Water that condenses in a grinder's exhaust box runs down through a hand valve into the main drain. We need the piece that joins the valve to the drain's tee below it.

Datum: the centre of the tee, with z upward.
- The tee's upper socket is Ø26.8, from its shoulder at z = 30 to its mouth at z = 52.
- The valve's lower socket is also Ø26.8, with its mouth at z = 138 and its shoulder at z = 158.
- Both fittings are PVC, on one vertical axis.

The flow is a trickle with some silicon slurry, at 20 to 25 °C and without pressure; keep at least 18 mm of clear bore so that it doesn't silt up. The joints are permanent and must not weep. The piece also steadies the valve when its handle is turned. One per machine, 25 machines a year.

The sockets suit 3/4-inch pipe, so this is a straight length of it: 26.7 mm outside, 0.1 mm under the sockets.

PVC is the choice because it can be solvent-cemented to PVC fittings. That makes a permanent joint with no seal to age.

The length is 128 mm, from shoulder to shoulder. The pipe then fills both sockets, 22 mm deep in the tee and 20 mm in the valve, and sets the distance between them during assembly. The shorter joint still has π × 26.7 × 20 = 1,678 mm² of cemented surface to hold the valve against its handle.

With no pressure to carry, schedule 40 wall is enough. It leaves a 20.9 mm bore, above the 18 mm asked for. The pipe is sawn square from stock and needs only deburring.

The part in CadQuery (millimetres):

```python
"""Lower riser. Its origin is its lower end, at z = 30 from the tee's centre; DRAIN_Z and VALVE_Z are the centres of tee and valve above the floor."""

import cadquery as cq

SOCKET = 30
RISER_D, RISER_BORE = 26.7, 20.9  # 3/4 inch schedule 40
DRAIN_Z = 425
VALVE_Z = 613

length = VALVE_Z - DRAIN_Z - 2 * SOCKET

result = cq.Workplane("XY").circle(RISER_D / 2).circle(RISER_BORE / 2).extrude(length)
```
